A robot's shoulder has a window in its cheek through which a cable trunk, 19 mm across, comes up from the base. The trunk twists below this point and must be still above it. Please design what it is tied to.

Take the midpoint between two M4 threads in the cheek's flat face as datum, with x toward the window. The threads lie at y ±13, and the window's edge at x 16. The trunk is to be held at x 30, lying parallel to the face with its centre 12 mm above it. A cable tie does the holding. Reckon with 20 N square to the face. The space under the cover is dry. Quantity: 600 a year.

The trunk lies parallel to the face, and half its width plus a thin plate gives just the 12 mm asked for (9.5 + 2.3). So the part can stay flat: 2.28 mm steel, laser cut and zinc plated, with no bend.

A foot of 20 by 38 mm takes the two screws. From it a tongue 10 mm wide reaches out 32 mm, of which 28 lie over the window, where a tie can be passed round it from both sides. Its end widens to 14 mm, so the tie cannot slide off.

The tongue is weakest where it leaves the foot. With 20 N at 18 mm the stress is 20 × 18 / (10 × 2.28² / 6) = 42 MPa, which mild steel carries easily.

The part in OpenSCAD (millimetres):

```openscad
// Tie plate. It lies on the cheek's face at z 0. Here x counts from the foot's edge, so the midpoint between the threads is at x -12.

$fn = 96;

thin_plate = 2.28;
clear_m4 = 4.5;
tongue_width = 10;
tongue_length = 32;
tie_foot = [20, 38];
tie_holes = [[-12, -13], [-12, 13]];
foot_radius = 4;
head = [4, tongue_width + 4];
head_radius = 1;
eps = 0.01;

module rounded_rectangle(size, r) {
    offset(r = r)
        square([size[0] - 2 * r, size[1] - 2 * r], center = true);
}

module tongue_face(start, end) {
    translate([start, -tongue_width / 2])
        square([end - start, tongue_width]);
    translate([end - head[0] / 2, 0])
        rounded_rectangle(head, head_radius);
}

module tie_plate_blank() {
    translate([-tie_foot[0] / 2, 0])
        rounded_rectangle(tie_foot, foot_radius);
    tongue_face(-1, tongue_length);
}

difference() {
    linear_extrude(height = thin_plate)
        tie_plate_blank();
    for (p = tie_holes)
        translate([p[0], p[1], -eps])
            cylinder(d = clear_m4, h = thin_plate + 2 * eps);
}
```
